A measuring machine's probe arm passes through a tall slot in a shutter. This part travels up and down with the arm's slide and closes the slot round the arm. Datum: the slide's end face and the arm's axis.

- Slide: its end face begins 90 mm above the axis, with two M5 threads 60 mm apart at 128 mm.
- Arm: a sleeve 94 wide and 96 mm high slides through. Screw heads stand 2.2 mm out of its sides.
- Shutter: slot 118 mm wide; the sheet's inner face is 45 mm ahead of the datum.
- Pleated covers end on flat faces 59 mm above and below the axis, each with two M4 screws 108 mm apart, 20 mm ahead. The upper cover's folds reach back to 25 mm ahead.
- A trim frame in front and a wiper behind, 114 x 118 mm, each take four M3 screws at 105 x 109 mm.
- Loads are a few newtons. Make 40 a year.

Three things meet here: the slide that carries the collar, the covers above and below, and the arm that runs through. One block of aluminium, milled and powder coated, gives all their faces in true position, and needs no pattern.

The body is 132 mm wide, so it laps 7 mm behind the shutter on each side of the slot. It is 44 mm deep, which leaves 1 mm to the sheet it moves along. Its 118 mm height puts the covers' seats where they belong.

The window is 101 x 100 mm. The sleeve has 2 mm above and below but 3.5 mm at its sides, where the 2.2 mm screw heads have to pass.

A single upright ear reaches the slide. It is 9 mm thick and stays 16 mm behind the upper cover's folds. Its two screw heads are sunk 4 mm deep.

The part in FreeCAD (millimetres):

```python
"""Probe collar. The origin lies on the arm's axis in the slide's end face; y points up, and z ahead to the shutter."""

import math
import FreeCAD as App
import Part
from FreeCAD import Vector

SHEET = 2
Y_TRAVEL = (-143, 107)
SLIDE_X = 860
SLIDE_L = 546
SLIDE_NOSE = 10  # the slide's extra length in front, which makes room for the wiper
SLEEVE_W = 94
SLEEVE_H = 96
SHUTTER_X = 517
SHUTTER_OPEN = 118
COLLAR_H, WIPER_W, COLLAR_SET = 118, 114, 3
WIPER_T = 0.5
FOLD_D = 18
END_PLATE_T = 4
EAR_D = 10
EAR_SPAN = 108
BUTTON_HEAD_D = 9.5  # M5
CLEARANCE = 5.5  # M5
BACK = Vector(0, 1, 0)
UP = Vector(0, 0, 1)


def pair(apart, middle=0):
    return middle - apart / 2, middle + apart / 2


def mirrored(half):
    """A whole outline from its right half."""
    return [*half, *((-u, v) for u, v in half[::-1])]


def upright_edges(shape, x, y):
    """The edges along z at x and y, on either side of the middle."""
    return [e for e in shape.Edges
            if abs(abs(e.CenterOfMass.x) - x) < 1e-3 and abs(abs(e.CenterOfMass.y) - y) < 1e-3]


def thread_depth(d, length, grip):
    return math.ceil(length - grip + d / 4)


COLLAR_X = SLIDE_X + (sum(Y_TRAVEL) - SLIDE_NOSE) / 2 - SLIDE_L / 2
COLLAR_FACE, COLLAR_W, COLLAR_EAR = COLLAR_X - SHUTTER_X - COLLAR_SET, SHUTTER_OPEN + 14, (80, 140)

(side, top), (ear_w, ear_top) = (COLLAR_W / 2, COLLAR_H / 2), COLLAR_EAR
grip, sink = 5, 4

# Plate with the ear
outline = [Vector(x, y, 0) for x, y in mirrored([(side, -top), (side, top), (ear_w / 2, top), (ear_w / 2, ear_top)])]
plate = Part.Face(Part.makePolygon(outline + outline[:1])).extrude(UP * (grip + sink))
plate = plate.makeFillet(6.5, upright_edges(plate, ear_w / 2, top))
plate = plate.makeFillet(5, upright_edges(plate, ear_w / 2, ear_top))

block = Part.makeBox(COLLAR_W, COLLAR_H, COLLAR_FACE, Vector(-side, -top, 0))
collar = plate.fuse(block).removeSplitter()

# Sleeve window
window_w, window_h = SLEEVE_W + 7, SLEEVE_H + 4
window = Part.makeBox(window_w, window_h, COLLAR_FACE, Vector(-window_w / 2, -window_h / 2, 0))
window = window.makeFillet(7, upright_edges(window, window_w / 2, window_h / 2))
collar = collar.cut(window)

holes = []

# Clearance holes and counterbores in the ear
sink_d = math.ceil(BUTTON_HEAD_D + 1)
for x in pair(60):
    holes.append(Part.makeCylinder(CLEARANCE / 2, grip, Vector(x, 128, 0), UP))
    holes.append(Part.makeCylinder(sink_d / 2, sink, Vector(x, 128, grip), UP))

# Tapped M4 holes for the pleated covers, below and above
rider_z = COLLAR_X - (SHUTTER_X + 13) - (FOLD_D + EAR_D) / 2
depth = thread_depth(4, 8, END_PLATE_T)
for x in pair(EAR_SPAN):
    holes.append(Part.makeCylinder(4 / 2, depth, Vector(x, -top, rider_z), BACK))
    holes.append(Part.makeCylinder(4 / 2, depth, Vector(x, top, rider_z), -BACK))

# Tapped M3 holes for the bezel in front and the wiper behind
bezel_depth = thread_depth(3, 8, SHEET)
wiper_depth = thread_depth(3, 8, WIPER_T + SHEET)
for x in pair(WIPER_W - 9):
    for y in pair(COLLAR_H - 9):
        holes.append(Part.makeCylinder(3 / 2, bezel_depth, Vector(x, y, COLLAR_FACE), -UP))
        holes.append(Part.makeCylinder(3 / 2, wiper_depth, Vector(x, y, 0), UP))

result = collar.cut(holes)
Part.show(result)
```
